We need the seal between a blender's screwed lid and the mouth of its jar. Measure down from the lid's stop face, which rests on the jar's rim.

The lid has a groove with its floor at radius 36.6 mm, from 0 to 3.2 mm down. Below it the skirt has a radius of 37.3 mm and carries a thread out to 38.5 mm, which the seal must be pulled over. The jar's bore has a radius of 38.8 mm beside the groove.

Lying in a bag, the jar puts up to 0.15 m of liquid on it. The lid must turn with 1 Nm at most, because the jar itself unscrews from its base at about 1.7 Nm. Fruit acid, hot washing-up water, and food-contact rules apply.

The torque limit decides the shape. A solid ring filling the 2.2 mm between groove and bore would have to be compressed, and would drag hard. A thin lip only has to bend.

The gasket is pressed from 40 Shore A food-grade silicone. Its body has an inner radius of 36.5 mm, slightly under the groove's, so it sits stretched, and it is 2.6 mm high in the 3.2 mm groove. From its lower edge a lip leans out and up at 45 degrees, about 1 mm thick at the root and 0.8 at the tip. It reaches a radius of 39.2 mm as moulded and 39.3 mm once stretched into the groove, 0.5 mm more than the bore, and folds back as the lid goes down.

Pulling the ring over the thread stretches it by 5.5%, which silicone takes easily. The mould parts above the edge that wipes, so no flash lies on the sealing line. I expect 0.7 to 1 Nm, still to be measured.

CAD program (CadQuery, mm):

```python
"""Lid gasket. Z points up from its lower edge, which sits about 2.9 mm below the lid's stop face."""

import cadquery as cq

GROOVE_R = 36.6
LID_GASKET = 2.6
LIP_R = 39.3

r = GROOVE_R - 0.1
gasket = (
    cq.Workplane("XZ")
    .polyline(
        [
            (r, 0),
            (r + 1.3, 0),
            (LIP_R, 1.5),
            (LIP_R - 0.5, 2.1),
            (r + 0.95, 1.1),
            (r + 0.9, LID_GASKET),
            (r, LID_GASKET),
        ]
    )
    .close()
    .revolve(360, (0, 0, 0), (0, 1, 0))
)

# the root of the lip
gasket = gasket.edges(
    cq.selectors.RadiusNthSelector(2)
).fillet(0.2)

# the tip of the lip
gasket = (
    gasket.edges("%CIRCLE")
    .filter(lambda e: e.radius() > LIP_R - 0.6)
    .fillet(0.3)
)

result = gasket
```
